A rinse chamber with a nearly level axis needs a ring round its mouth, to which a flat door is clamped. All depths are from the sealing face.

1. Clamp: a V-band needs a 343 mm rim, 6 mm thick at the edge, with the back sloping 15° from the plane of the face, inward to 321 mm.
2. Seal: O-ring AS568-453, 304.2 x 6.99 mm. It must stay put on the upright face when the door is off.
3. Chamber wall: rolled 316L sheet, 300 mm inside and 304 mm outside, ending 6 mm deep. The ring is welded to it, and must centre it and continue its bore.
4. Fittings on the outside of that wall start 12 mm deep; keep the ring, with its band on, within 11 mm to clear them.
5. Load: if the chamber's outlets block, 2.4 bar pushes the door off with about 20 kN.
6. Medium: deionized water and nitrogen, up to 90 °C.

We need 120 a year.

The ring has to seal, take the band and hold thin sheet round, so it is turned from a forged ring of 316L, which welds to the wall and resists the water. The face, groove and taper are cut after welding, because the heat warps the ring.

The groove runs from 314 to 333 mm. Its inner wall stretches the O-ring 3%, which holds it on an upright face. A depth of 5.2 mm squeezes the ring about 24% and leaves roughly a quarter of the groove free. The lands on either side stop the door, so band tension does not change the squeeze.

The ring is 9 mm long. That leaves 2 mm behind it for the band and gives a socket 3 mm deep and 304.6 mm across behind the bore, with 0.6 mm of play for rolled sheet.

The thinnest metal is 2.2 mm, between the groove's outer corner and the sloping back; 0.8 mm radii ease the corners there. Under the 20 kN load I estimate up to 140 MPa, close to the hot yield of 145, so this needs a test.

CAD program (CadQuery, mm):

```python
"""Rim flange."""

from math import radians, tan
import cadquery as cq

BORE = 300
WALL = 2
R_IN = BORE / 2
R_OUT = R_IN + WALL
SHEET_PLAY = 0.6  # play on the diameter in rolled or spun sheet
EDGE = 0.4
FLANGE_D, FLANGE_L = 343, 9
GROOVE_ID, GROOVE_OD, GROOVE_DEPTH, GROOVE_R = 314, 333, 5.2, 0.8
RIM_T, CLAMP_ANGLE = 6, 15  # taper for the door's sheet V-band, which is 22 wide at most to pass the fittings on the chamber wall
TAPER_R = FLANGE_D / 2 - (FLANGE_L - RIM_T) / tan(radians(CLAMP_ANGLE))
SOCKET_AT, SOCKET_R = 6, R_OUT + SHEET_PLAY / 2  # a socket in the back rounds, centres and stops the shell

section = (
    cq.Sketch()
    .polygon([
        (R_IN, 0),
        (GROOVE_ID / 2, 0), (GROOVE_ID / 2, GROOVE_DEPTH),
        (GROOVE_OD / 2, GROOVE_DEPTH), (GROOVE_OD / 2, 0),
        (FLANGE_D / 2, 0), (FLANGE_D / 2, RIM_T), (TAPER_R, FLANGE_L),
        (SOCKET_R, FLANGE_L), (SOCKET_R, SOCKET_AT), (R_IN, SOCKET_AT),
        (R_IN, 0),
    ])
    .vertices(">>Y[1]").fillet(GROOVE_R)
    .reset()
    .vertices("<Y or >X").chamfer(EDGE)
    .reset()
)

flange = cq.Workplane("XZ").placeSketch(section).revolve(360, (0, 0, 0), (0, 1, 0))

result = flange
```
